Rolled beams in a crane frame need local support between their flanges, where other members hang from them or join them. One part should serve every such place, on either side of the web.

- Beam: HE 160 A. The flanges are 134 apart inside and 160 wide; the web is 6 thick; the root radius is 15.
- Worst place: a 120 mm square tube hangs under the lower flange with 10 kN, shared by four stiffeners that stand in line with two of its walls.
- The part may not project past the flange edges, 80 from the web's centre.
- Indoors, painted with the beam.
- 1,920 a year, so it should be quick to make and impossible to fit wrongly.

With 32 in each frame, this wants to be a single flat shape: laser-cut from 10 mm S235 and welded in.

It is 131 wide, to stand between the flanges, and 77 deep, from the web's face to the flange edge. The two inner corners are cut off at 45 degrees with 18 mm legs. The root fillet runs 15 mm along web and flange, so the cut passes it and the plate can seat on the web, with its ends along the flat of the flanges. A square corner would ride on the fillet.

The width leaves play for the rolling: the beam's nominal gap is 134, but a rolled beam this size may be 2 mm shallow, which leaves 132, and a plate of 134 would be 2 mm too wide to enter. At 131 it still enters such a beam, and in a nominal one the fillet welds bridge 1.5 mm at each flange; for the odd beam with thick flanges as well, the plate is ground to fit.

The cut corners leave 59 mm of edge at each flange. At 2.5 kN per stiffener the stress there is 2,500 / (59 x 10) = 4 MPa, so strength does not set the thickness. The outline is symmetrical, so the plate fits either way round and on both sides of the web.

The part in build123d (millimetres):

```python
"""Column stiffener. Stands between the flanges of a column or a cross beam; its inner corners clear the root fillets."""

from build123d import *

H_WIDTH = 160
HEA = (152, 9, 6)
RIB_T = 10
SNIPE = 18
RIB_PLAY = 1.5  # at each flange, as a rolled beam may be 2 shallow


def outline(points, r=0, plane=Plane.XY):
    """A polygon, with its corners rounded to r."""
    if sum(a[0] * b[1] - a[1] * b[0] for a, b in zip(points, [*points[1:], points[0]])) < 0:
        points = points[::-1]
    with BuildSketch(plane) as sketch:
        Polygon(*points, align=None)
        if r:
            fillet(sketch.vertices(), r)
    return sketch.sketch


inside, web = HEA[0] / 2 - HEA[1] - RIB_PLAY, HEA[2] / 2
half = [(inside - SNIPE, web), (inside, web + SNIPE), (inside, H_WIDTH / 2)]
with BuildPart() as piece:
    extrude(outline(half + [(-x, y) for x, y in half[::-1]]), RIB_T)

result = piece.part
```
